- Separates the coils from the rear end of a motor's stator core, and holds their terminals and a circuit board.
- Datum: the core's end face, its axis and a tooth's middle line.
- Core: twelve teeth 6.6 mm wide, straight from 22.9 to 33.5 mm radius; outside 76.4. Holes of 2 mm lie at 35.8 mm radius behind every second tooth.
- Coils: 0.79 mm wire, wound round each tooth under tension, building up 3.7 mm at the tooth's outer end and 1.6 mm at its inner end.
- Slot liners: 0.25 mm film on the teeth's flanks and the slots' bottoms, in place before the ring and standing 1.2 mm out of the core.
- Terminals: 24 pins, 1 mm thick and 8 long, two behind each tooth at 34.9 mm along it and 3.5 either side. Their tips stand at 9.1 mm. Each coil end is wrapped over 1.5 mm of its pin, then dip-soldered.
- Board: 74 mm ring with a 50 mm hole, underside at 6.5 mm.
- Stay within a 76.3 mm bore and outside a 43 mm circle.
- 60,000 a year; the mould opens in a straight line.

Solder heat travels down the pins, so I mould the ring in PPS-GF40, parted at the face that lies on the core.

Each tooth gets a bridge 2 mm high with 0.8 mm edge radii, so tight wire doesn't bend over a sharp corner. The coil heads then reach 2 + 3.7 = 5.7 mm. A twelve-sided outer wall, 1.2 mm thick and 6.5 high, keeps them in and carries the board 0.8 mm above them. A 4 mm inner wall keeps the turns out of the bore, since the coil is only 2 + 1.6 = 3.6 mm high there.

Behind each tooth a block 4.3 mm high holds two pins, pressed 3.2 mm deep into 0.99 mm holes. That leaves 1.1 mm of plastic between pin and steel. Notches 3.4 mm wide above the blocks let the wire reach its pin, with 2.2 mm under the board for the 1.5 mm wrap.

Three pegs, 1.7 mm at the root, locate the ring in the 2 mm holes.

The part in FreeCAD (millimetres):

```python
"""Rear insulator."""

import math

import FreeCAD as App
import Part
from FreeCAD import Vector

CORE_DRAFT = 3
DRAFT = 1
SLOTS = 12
SLOT_ANGLE = 360 / SLOTS
TOOTH_W, TOOTH_NECK, TOOTH_ROOT = 6.6, 22.9, 33.5
PEG_R, PEG_D, PEG_L, PEG_ROOM = 35.8, 2, 2.5, 0.15  # PEG_D is the core's hole, PEG_ROOM the peg's play on each side
BRIDGE_H = 2
BRIDGE_R = 0.8
INNER_WALL_H = 4
REAR_WALL_H = 6.5
INSULATOR_WALL = 1.2
INSULATOR_PEGS = 3
TERMINAL_X = 34.9
TERMINAL_Y = 3.5
TERMINAL_D = 1
TERMINAL_PRESS = 0.01
TERMINAL_SEAT = 4.3
TERMINAL_IN = 3.2
Z_AXIS = Vector(0, 0, 1)


def drafted(corners, height, taper):
    """The prism on counterclockwise corners (x, y), its sides leaning in by taper degrees."""
    base = [Vector(x, y, 0) for x, y in corners]
    inset = height * math.tan(math.radians(taper))
    top = []
    for i, corner in enumerate(base):
        before = (corner - base[i - 1]).normalize().cross(Z_AXIS)
        after = (base[(i + 1) % len(base)] - corner).normalize().cross(Z_AXIS)
        top.append(corner - (before + after) * (inset / (1 + before.dot(after))) + Vector(0, 0, height))
    outlines = [base[::-1], top]
    outlines += [[base[i - 1], base[i], top[i], top[i - 1]] for i in range(len(base))]
    faces = [Part.Face(Part.makePolygon(points + points[:1])) for points in outlines]
    return Part.makeSolid(Part.makeShell(faces))


def rectangle(x, y, length, width):
    """The corners of a rectangle centred on (x, y)."""
    return [(x + i * length / 2, y + j * width / 2) for i, j in ((-1, -1), (1, -1), (1, 1), (-1, 1))]


def polar(shape, count):
    """Copies of shape spread evenly round the axis."""
    return [shape.rotated(Vector(0, 0, 0), Z_AXIS, i * 360 / count) for i in range(count)]


TERMINALS = [(TERMINAL_X, side * TERMINAL_Y) for side in (-1, 1)]  # a coil's start and finish


def insulator(wall_h):
    """One ring for a whole end face of the stack (z = 0), with pegs in the yoke: over each tooth a bridge for the turns, between an inner wall and the ring's own."""
    inner, lean = TOOTH_NECK - INSULATOR_WALL, DRAFT * 0.6

    x, foot = inner + 0.5, (TOOTH_W - 0.1) / 2
    head = foot - BRIDGE_H * math.tan(math.radians(DRAFT))
    profile = [Vector(x, -foot, 0), Vector(x, foot, 0), Vector(x, head, BRIDGE_H), Vector(x, -head, BRIDGE_H)]
    bridge = Part.Face(Part.makePolygon(profile + profile[:1])).extrude(Vector(TOOTH_ROOT - inner, 0, 0))
    top_edges = [e for e in bridge.Edges if e.CenterOfMass.z > BRIDGE_H - 0.01 and abs(e.CenterOfMass.y) > 1]
    bridge = bridge.makeFillet(BRIDGE_R, top_edges)

    shoe = [(TOOTH_NECK, TOOTH_W / 2), (inner + 0.45, TOOTH_W / 2 + 0.8), (inner, TOOTH_W / 2 + 0.8)]
    inner_wall = drafted([*shoe, *[(x, -y) for x, y in shoe[::-1]]], INNER_WALL_H, lean)
    tooth = bridge.fuse(inner_wall).removeSplitter()

    walls = []
    for apothem, taper in ((TOOTH_ROOT + INSULATOR_WALL, lean), (TOOTH_ROOT, -lean)):
        radius = apothem / math.cos(math.radians(SLOT_ANGLE / 2))
        angles = [math.radians((i + 0.5) * SLOT_ANGLE) for i in range(SLOTS)]
        walls.append(drafted([(radius * math.cos(a), radius * math.sin(a)) for a in angles], wall_h, taper))
    body = walls[0].cut(walls[1])
    body = body.fuse(polar(tooth, SLOTS)).removeSplitter()

    boss = Part.makeCone(PEG_D / 2 + 0.8, PEG_D / 2 + 0.7, BRIDGE_H, Vector(PEG_R, 0, 0))
    peg = Part.makeCone(PEG_D / 2 - PEG_ROOM - 0.1, PEG_D / 2 - PEG_ROOM, PEG_L, Vector(PEG_R, 0, -PEG_L))
    body = body.fuse(polar(boss, INSULATOR_PEGS)).removeSplitter()
    return body.fuse(polar(peg, INSULATOR_PEGS)).removeSplitter()


def make_rear_insulator():
    """Its wall carries the connection board, and is notched down to a seat round each terminal pin."""
    seat = drafted(rectangle(TERMINAL_X + 0.2, 0, 2.6, 2 * TERMINAL_Y + 3), TERMINAL_SEAT, DRAFT)
    body = insulator(REAR_WALL_H).fuse(polar(seat, SLOTS)).removeSplitter()

    notches, holes = [], []
    for x, y in TERMINALS:
        notch = drafted(rectangle(x, y, 4, 3.4), REAR_WALL_H, -CORE_DRAFT)
        notches += polar(notch.translated(Vector(0, 0, TERMINAL_SEAT)), SLOTS)
        hole = Part.makeCylinder(
            (TERMINAL_D - TERMINAL_PRESS) / 2, TERMINAL_IN, Vector(x, y, TERMINAL_SEAT - TERMINAL_IN)
        )
        holes += polar(hole, SLOTS)
    body = body.cut(notches).removeSplitter()
    return body.cut(holes).removeSplitter()


result = make_rear_insulator()
Part.show(result)
```
